On each side of a walking frame, a brace keeps the front and rear legs from spreading. Both leg axes lie in one upright plane and lean 6° towards each other; at the brace they are 359 mm apart.

A plastic plug is screwed to each leg and points squarely away from it. Measured from the leg's axis, the plug's 22.2 mm flange ends at 14.5 mm and its spigot at 36 mm. The spigot is 19.88 mm across its crush beads, for a bore of 19.8 mm. A 2.9 mm screw enters each plug from below, 30.5 mm from the leg's axis.

Allow for 150 N of pull. The part is in plain view, is splashed from the road, and should match the polished aluminium legs. Annual quantity: 100,000.

Both plugs point squarely out of leaning legs, so their axes meet at 12° in the middle. The brace follows them: two equal straights and one 12° bend of 50 mm radius. Its lowest point is about 17 mm below the ends. Both ends are then cut square and sit flat on the flanges.

The plugs set the tube at 22.2 mm with a 1.2 mm wall, flush with the flange outside and a press fit on the beads inside. In 6063-T6 the pull is no trouble: 150 N × 17 mm on 394 mm³ is 6.5 MPa of bending, and 150 N on 79 mm² adds 1.9 MPa, which makes 8.4 MPa.

The bend is drawn while the tube is soft. The tube is then aged, drilled in a jig, polished and anodised to match the legs. Each end has one 3 mm hole, in the lower wall only, so the screws are out of sight.

CAD program (CadQuery, mm):

```python
"""Side brace.

The origin is on the front leg's axis at its foot, 253 mm down the leg from the brace.
Y runs to the rear leg, whose foot is 412 mm away, and Z runs up.
"""

import math
import cadquery as cq

DEPTH = 412
LEAN = 6
BRACE_D = 22.2
WALL = 1.2
BRACE_R = 50
BRACE_AT = 253
SCREW_HOLE = 3
BRACE_END = 14.5
PLUG_SCREW_AT = 30.5


def sin(degrees):
    return math.sin(math.radians(degrees))


def cos(degrees):
    return math.cos(math.radians(degrees))


def point(y, z):
    """Y and Z of a point given in the frame of the leaning front leg."""
    return (y * cos(LEAN) + z * sin(LEAN), z * cos(LEAN) - y * sin(LEAN))


KINK = (DEPTH / 2 - BRACE_AT * sin(LEAN)) / cos(LEAN)
BEND = BRACE_R * sin(LEAN) / cos(LEAN)  # from the kink to where the bend starts

start = point(BRACE_END, BRACE_AT)
bend_start = point(KINK - BEND, BRACE_AT)
bend_middle = (DEPTH / 2, point(KINK, BRACE_AT)[1] + BRACE_R / cos(LEAN) - BRACE_R)

path = (
    cq.Workplane("YZ")
    .moveTo(*start)
    .lineTo(*bend_start)
    .threePointArc(bend_middle, (DEPTH - bend_start[0], bend_start[1]))
    .lineTo(DEPTH - start[0], start[1])
)

brace = (
    cq.Workplane(cq.Plane(origin=(0, *start), xDir=(1, 0, 0), normal=(0, cos(LEAN), -sin(LEAN))))
    .circle(BRACE_D / 2)
    .circle(BRACE_D / 2 - WALL)
    .sweep(path)
)

# screw holes through the lower wall only
front_hole = (
    cq.Workplane(
        cq.Plane(
            origin=(0, *point(PLUG_SCREW_AT, BRACE_AT)),
            xDir=(1, 0, 0),
            normal=(0, -sin(LEAN), -cos(LEAN)),
        )
    )
    .circle(SCREW_HOLE / 2)
    .extrude(1.5 * BRACE_D)
)
rear_hole = front_hole.mirror("XZ").translate((0, DEPTH, 0))

result = brace.cut(front_hole).cut(rear_hole)
```
